We need the moving plate of a spring-applied brake, 10,000 a year. Springs push it against a lined disc; a magnet pulls it back 0.3 mm, or 0.6 when the linings are worn. Angles and radii are from the shaft axis.

- Magnet: inner pole between diameters 35 and 47, outer pole between 80 and 114.
- Lining: diameters 56 to 80. It drags on the plate with up to 3.3 Nm.
- Three springs, 91 N each, on radius 47.5 at 30°, 150° and 270°.
- Three fixed posts, 8 mm across, on radius 47.5 at 90°, 210° and 330°. They guide the plate and stop it turning.
- Two release screws on radius 46 at 0° and 180°. Each has a return spring, 7 mm across, that passes through the plate, and a 10 mm washer that must catch it.
- A hub 30 mm across turns inside; a dust band of bore 113.8 surrounds it.

Dry, with lining dust.

The plate is half of a magnetic circuit and also a friction face, so it must be soft inside and hard outside. I stamp it from S235, case-harden it 0.5 mm deep, grind both faces flat and phosphate it.

Flux sets the thickness. All of it crosses the plate at the edge of the inner pole, where 4.6 mm gives 2π x 23.5 x 4.6 = 680 mm², against 770 mm² of pole. A much thinner plate would choke it.

The ring is 113 mm outside, 0.4 mm clear of the band all round, and 35 mm inside, 2.5 mm clear of the hub. The guide holes are 8.4 mm, so the plate slides without jamming when it tips slightly. They leave 4.8 mm to the rim, about the plate's own thickness, which stamping needs. The release holes are 7.5 mm: the return springs pass and the washers do not.

The part in build123d (millimetres):

```python
"""Armature."""

from math import cos, radians, sin
from build123d import *

def polar(r, angle):
    return r * cos(radians(angle)), r * sin(radians(angle))


def ring_of(r, angles):
    return [polar(r, a) for a in angles]


BRAKE_D = 114
BRAKE_BORE = 35
ARMATURE_T = 4.6
STUD_R = 47.5
GUIDE_D = 8.4
PULL_D = 7.5
STUDS = ring_of(STUD_R, (90, 210, 330))
PULLS = ring_of(46, (0, 180))


def turned(profile, radius=0):
    """A body of revolution about z from corners (r, z) or (r, z, fillet); radius rounds all of them."""
    with BuildPart() as body:
        with BuildSketch(Plane.XZ) as section:
            Polygon(*[p[:2] for p in profile], align=None)
            for r, z, size, *_ in [(*p, radius) for p in profile]:
                if r and size:
                    fillet(section.vertices().sort_by_distance((r, z))[0], size)
        revolve(axis=Axis.Z)
    return body.part


def tube(inner, outer, length, z=0):
    return turned([(inner / 2, z), (outer / 2, z), (outer / 2, z + length), (inner / 2, z + length)])


with BuildPart() as armature:
    add(tube(BRAKE_BORE, BRAKE_D - 1, ARMATURE_T))
    for places, d in ((STUDS, GUIDE_D), (PULLS, PULL_D)):
        with Locations(*places):
            Hole(d / 2)

result = armature.part
```
